- Covers the outer end of the pitch motor on a drone's camera gimbal, and protects the leads that come out there.
- It closes a round drum, 30 mm across, with a flat end face (z = 0).
- Three leads of 0.8 mm come out near the axis, within a 10 mm opening. They turn and leave rearward side by side, 2.6 mm wide in all, their centres 0.7 mm above the face.
- M2 cap screws on an 18 mm circle, 120° apart, hold the motor through the drum. One points straight forward. Their heads are 3.8 mm across and 2 high; their length is open.
- No load beyond handling; outdoor use.
- 3,000 a year.

The motor's own three screws can hold the cap, so it needs no fastening of its own. It is a PC-ABS disc of the drum's 30 mm diameter and 3 mm high, bevelled from 1 mm above its foot so that there is no sharp edge to catch.

Inside, a recess 10 mm across and 1.8 deep gives the leads room to turn. From there a channel 4 mm wide and 1.4 deep runs out through the rear edge. It passes midway between two screws, and the leads reach only 1.1 mm high in it. At its mouth the bevel alone would thin the channel's roof to a sharp 38° edge, 0.3 mm above the leads. So the roof is cut back by about 1 mm, to a square end 13.5 mm from the axis, which leaves it at least 0.6 mm thick there.

The screw heads sit in 4.3 mm counterbores, 1.8 deep, over 1.2 mm of plastic, and stand 0.2 mm proud. A shallow groove on the outside traces the channel. All recesses open to the front or back, so a two-plate mould parted at the back face is enough.

CAD program (FreeCAD, mm):

```python
"""Pitch cap."""

import FreeCAD as App
import Part
from FreeCAD import Vector
from math import cos, radians, sin

DRUM_D = 30
CAP_H = 3
SERVO_BASE_PCD = 18

CAP_SINK, CAP_SEAM = 1.8, [(-12, 3.4), (-2, 3.4), (1.5, 1.5)]  # the seam outlines the cable's way; half of it


def pitch_cap_room():
    """The leads' way. Its mouth is open above, so that the roof ends square and not in a sharp edge under the bevel."""
    room = Part.makeCylinder(10 / 2, CAP_H - 1.2)
    channel = Part.makeBox(16, 4, 1.4, Vector(-16, -2, 0))
    mouth = Part.makeBox(16 - 13.5, 4, CAP_H, Vector(-16, -2, 0))
    return room.multiFuse([channel, mouth]).removeSplitter()


def make_pitch_cap():
    rim = Part.makeCylinder(DRUM_D / 2, 1)
    bevel = Part.makeCone(DRUM_D / 2, DRUM_D / 2 - 2.6, CAP_H - 1, Vector(0, 0, 1))
    cap = rim.fuse(bevel).removeSplitter()
    cap = cap.cut(pitch_cap_room())

    for angle in (0, 120, 240):
        x = SERVO_BASE_PCD / 2 * cos(radians(angle))
        y = SERVO_BASE_PCD / 2 * sin(radians(angle))
        cap = cap.cut(Part.makeCylinder(2.2 / 2, CAP_H, Vector(x, y, 0)))
        cap = cap.cut(Part.makeCylinder(4.3 / 2, CAP_SINK, Vector(x, y, CAP_H - CAP_SINK)))

    outline = CAP_SEAM + [(x, -y) for x, y in reversed(CAP_SEAM)]
    points = [Vector(x, y, CAP_H) for x, y in outline]
    outer = Part.Face(Part.makePolygon(points + points[:1]))
    inner = outer.makeOffset2D(-0.4, join=2)
    depth = Vector(0, 0, -0.2)
    seam = outer.extrude(depth).cut(inner.extrude(depth))
    return cap.cut(seam).removeSplitter()


result = make_pitch_cap()
Part.show(result)
```
